A crop-spraying aircraft needs a front piece that holds two lamps and a camera and hides the seam between its lower body and its cover. Take the middle of the front wall as datum, with y = 0 at the seam, z = 13, and forward negative: below the seam the wall leans back 1.5 degrees, above it 6 degrees, beyond x = ±45 it rounds back toward the flanks, and the belly is at z = −35. The lamps have 14 mm barrels, 6 mm deep behind their flanges, and stand at x = ±32, z = 12; the camera between them has an 8 mm lens and a 14 mm square body reaching 10.2 mm back, a cable gland's 17 mm nut stands 5 mm proud of the wall at z = −4, the wall can be reached from inside, and the piece is hosed down daily, at 1,000 a year.

The camera and the gland's nut need depth behind the face, so I make a shell 22 mm deep, 102 mm wide and 72 mm high, from z = −31 to 41. That covers the seam and stays above the belly. PC-ABS moulds cleanly and takes knocks; the wall is 2.2 mm, and the sides taper 4 degrees, so it draws straight off its core.

The lamp holes are 14.1 mm and the lens hole 8.1 mm, for bonding. The panel is set back 1 mm within the rim. Low slanted ribs under the lamps are only for looks.

The back edge is cut to both leans of the wall, so it lies close above and below the seam. At the sides, where the wall rounds back, its outer edge stands up to 1.8 mm off; the seam stays hidden from the front, and water that is hosed in there leaves by the drain. Two bosses at x = ±32, z = −10 take M3 inserts, screwed from inside, so no heads show. Their holes are drilled after moulding, square to the leaning wall. A 4 mm notch in the lower back edge drains the shell.

The model, in CadQuery:

```python
"""Nose bezel."""

import math
import cadquery as cq

RIM_Z = 13
TUB_DRAFT = 1.5
CANOPY_DRAFT = 6
NOSE_DEPTH, NOSE_WALL, NOSE_HALF, NOSE_Z = 22, 2.2, 51, (-31, 41)
LAMP_X, LAMP_Z, LAMP_D, LENS_D = 32, 12, 14, 8
NOSE_SCREWS = [(-32, -10), (32, -10)]
Y = cq.Vector(0, 1, 0)
DRILL_POINT = 118


def tan(degrees):
    return math.tan(math.radians(degrees))


def hole(at, d, depth):
    """A drilled hole, square to the tub's front wall. It ends in the drill's point."""
    r = d / 2
    return (
        cq.Workplane("XY")
        .polyline([(0, 0), (r, 0), (r, -depth), (0, -depth - r / tan(DRILL_POINT / 2))])
        .close()
        .revolve(360, (0, 0), (0, 1))
        .rotate((0, 0, 0), (1, 0, 0), TUB_DRAFT)
        .translate(at)
    )


def wall_lean(z):
    """How far the tub's outside lies within its rim at that height."""
    return (RIM_Z - z) * tan(TUB_DRAFT)


def nose_outline(inset, y):
    sketch = (
        cq.Sketch()
        .rect(2 * (NOSE_HALF - inset), NOSE_Z[1] - NOSE_Z[0] - 2 * inset)
        .vertices(">Y")
        .fillet(20 - inset)
        .reset()
        .vertices("<Y")
        .fillet(8 - inset)
        .reset()
    )
    return cq.Workplane("XZ", origin=(0, y, sum(NOSE_Z) / 2)).placeSketch(sketch)


def behind_nose():
    """The front walls of tub and canopy, which the bezel lies against."""
    return (
        cq.Workplane("YZ")
        .polyline([(wall_lean(-80), -80), (0, RIM_Z), ((90 - RIM_Z) * tan(CANOPY_DRAFT), 90), (60, 90), (60, -80)])
        .close()
        .extrude(120, both=True)
    )


moulded = False

panel = 1 - NOSE_DEPTH
room = (
    nose_outline(NOSE_WALL, 4)
    .extrude(4 - panel - NOSE_WALL, taper=4)
    .faces("<Y")
    .edges()
    .fillet(NOSE_WALL / 2)
)
bezel = (
    nose_outline(0, 4)
    .extrude(NOSE_DEPTH + 4, taper=4)
    .faces("<Y")
    .edges()
    .fillet(2.5)
    .cut(room)
    .cut(nose_outline(6, panel).extrude(2))
)

# slanted grille under the lamps
slats = (
    cq.Sketch()
    .rarray(5, 1, 23, 1)
    .rect(1.5, 50, angle=-50)
    .reset()
    .rect(84, 19, mode="i")
)
bezel = bezel.union(cq.Workplane("XZ", origin=(0, panel, -13)).placeSketch(slats).extrude(0.7))
bezel = bezel.union(cq.Workplane("XZ", origin=(0, panel, -2.5)).rect(84, 2).extrude(0.7))

for x, d in ((-LAMP_X, LAMP_D), (0, LENS_D), (LAMP_X, LAMP_D)):
    bezel = bezel.cut(cq.Workplane("XZ", origin=(x, panel, LAMP_Z)).circle((d + 0.1) / 2).extrude(-NOSE_WALL))

for x, z in NOSE_SCREWS:
    boss = cq.Solid.makeCone(8 / 2, 7.4 / 2, NOSE_DEPTH + 2, cq.Vector(x, panel + 1, z), Y)
    bore = cq.Solid.makeCone(3.3 / 2, 3.75 / 2, NOSE_DEPTH, cq.Vector(x, panel + NOSE_WALL, z), Y)
    bezel = bezel.union(cq.Workplane(obj=boss)).cut(cq.Workplane(obj=bore))

drain = (
    cq.Workplane("XY", origin=(0, 0, NOSE_Z[0] - 1))
    .polyline([(-2, -2), (2, -2), (2.3, 5), (-2.3, 5)])
    .close()
    .extrude(5)
)
bezel = bezel.cut(drain).cut(behind_nose())

if not moulded:
    for x, z in NOSE_SCREWS:
        bezel = bezel.cut(hole((x, wall_lean(z), z), 4, 7))

result = bezel
```
